- Step between the motor's pinion and the next wheel of a servo's train. Zero height is the fixed seat it stands on, 2.6 mm across.
- Turns freely on a steel pin of 1.2 mm.
- Driven by: 9 teeth, module 0.2, shift +0.5, tips 2.34 mm, 5.7 mm away, from -0.15 to 1.25. Reduction 5.33.
- Keeps that pinion on its shaft: the wheel's rim reaches over the pinion's collar, 2.6 mm across, whose top is at -0.15.
- Drives: 39 teeth, module 0.25, shift -0.6, tips 10.06 mm, 6.0 mm away on the opposite side, from 1.15 to 2.15. Reduction 4.33.
- Both meshes: 25° pressure angle.
- The next gear on the pin stands on this one at 2.5.
- Round the lower mesh is a well 10.24 mm across; its floor is at -0.3.
- Passes 4.4 mN m at stall; about 5,600 rpm unloaded. Greased.
- Yearly need: 500,000.

The two reductions give 48 teeth below and 9 above, moulded as one piece so that no joint carries the torque. PA6 fills teeth of module 0.2 and 0.25. At stall the wheel's teeth take 4.4 / 4.8 = 0.9 N, but the small pinion's take 4.4 / 1.125 = 3.9 N over 1.0 mm of width. One tooth bears that alone up to 0.32 mm above its foot, where it is 0.51 mm thick: 6 × 3.9 × 0.32 / (1.0 × 0.51²) = 29 MPa, before the notch of the root. Moist PA6 yields at about 45 MPa, so the pinion holds, with far less in hand than the wheel.

The wheel is 9.9 mm over the tips, which leaves 0.17 mm to the well. It is 0.8 mm thick, so the driven wheel passes 0.35 mm above it. The small pinion is shifted out by 0.6 and the wheel in by 0.5, to suit their mates.

The bore is 1.24 mm, 0.04 over the pin, and runs the full 2.5 mm height, which keeps the thin wheel from tilting. The pinion's top then carries the next gear.

Three gates feed the underside evenly. Each sits in a dimple 0.3 mm deep, so its stub can't rub on the floor.

CAD program (CadQuery, mm):

```python
"""First gear."""

from math import acos, cos, pi, radians, sin, tan
import cadquery as cq

DECK_TOP = 15.8  # the well's floor, counted from the underside of the servo's case
BORE_PLAY = 0.04
LEAD_IN = 0.3
STAGES = [(0.2, 9, 48, 0.5), (0.25, 9, 39, 0.6), (0.3, 9, 31, 0.4), (0.4, 7, 23, 0.3)]
TIPS = [(2.34, 9.9), (2.96, 10.06), (3.49, 9.7), (3.77, 9.74)]
FEET = [(1.56, 9.13), (2.0, 9.15), (2.45, 8.66), (2.52, 8.49)]
PRESSURE_ANGLE, BACKLASH = 25, 0.03
FACES = [0.8, 1.0, 2.2, 4.5]
DECK_GAP = 0.3
WHEEL_GAP = 0.35
GEAR_1_Z, GEAR_2_Z, GEAR_3_Z, OUTPUT_Z = (DECK_TOP + DECK_GAP + WHEEL_GAP * k + sum(FACES[:k]) for k in range(4))
GATES, GATE_CIRCLE, GATE_DIMPLE = 3, 3.45, (1.0, 0.3)  # sunk gates under each wheel: number, radius, size of a dimple
PIN_D = 1.2


def lead_in_hole(part, diameter, depth):
    """A bore with a steep lead-in, which leaves the face round it wide."""
    return (
        part.faces("<Z")
        .workplane(origin=(0, 0, 0))
        .cskHole(diameter, diameter + 2 * LEAD_IN * tan(radians(30)), 60, depth)
    )


def polar(radius, angle):
    return (radius * cos(angle), radius * sin(angle))


def teeth_outline(module, teeth, shift, tip_d, foot_d, first_tooth):
    """Involute teeth with fully rounded roots; one tooth points along first_tooth."""
    pressure = radians(PRESSURE_ANGLE)
    base, tip, foot = module * teeth / 2 * cos(pressure), tip_d / 2, foot_d / 2

    def half_tooth(radius):
        roll = acos(min(base / radius, 1))
        return (pi / 2 + 2 * shift * tan(pressure) - BACKLASH / 2 / module) / teeth + tan(pressure) - pressure - (tan(roll) - roll)

    radii = [foot + (tip - foot) * (k / 7) ** 1.5 for k in range(8)]
    pitch = 2 * pi / teeth
    outline = cq.Workplane("XY").moveTo(*polar(foot, radians(first_tooth) - half_tooth(foot)))
    for k in range(teeth):
        middle = radians(first_tooth) + k * pitch
        rising = [polar(r, middle - half_tooth(r)) for r in radii]
        falling = [polar(r, middle + half_tooth(r)) for r in reversed(radii)]
        outline = (
            outline.spline(rising[1:], includeCurrent=True)
            .threePointArc(polar(tip, middle), falling[0])
            .spline(falling[1:], includeCurrent=True)
            .tangentArcPoint(polar(foot, middle + pitch - half_tooth(foot)), relative=False)
        )
    return outline.close()


def pinion_outline(stage, toward):
    """A stage's pinion, with a tooth toward its wheel."""
    module, teeth, _, shift = STAGES[stage]
    return teeth_outline(module, teeth, shift, TIPS[stage][0], FEET[stage][0], toward)


def wheel_outline(stage, toward):
    """A stage's wheel, with a gap toward its pinion."""
    module, _, teeth, shift = STAGES[stage]
    return teeth_outline(module, teeth, -shift, TIPS[stage][1], FEET[stage][1], toward + 180 / teeth)


def wheel_hollows():
    """What is sunk into a wheel's underside: the dimples that keep the gates' stubs clear of the floor."""
    return (
        cq.Workplane("XY")
        .polarArray(GATE_CIRCLE, 0, 360, GATES)
        .circle(GATE_DIMPLE[0] / 2)
        .extrude(GATE_DIMPLE[1])
    )


stage = 0
toward_pinion = 180
toward_wheel = 0
height = GEAR_3_Z - GEAR_1_Z
shaft = PIN_D

gear = (
    wheel_outline(stage, toward_pinion)
    .extrude(FACES[stage])
    .union(pinion_outline(stage + 1, toward_wheel).extrude(height))
    .cut(wheel_hollows())
)
result = lead_in_hole(gear, shaft + BORE_PLAY, height)
```
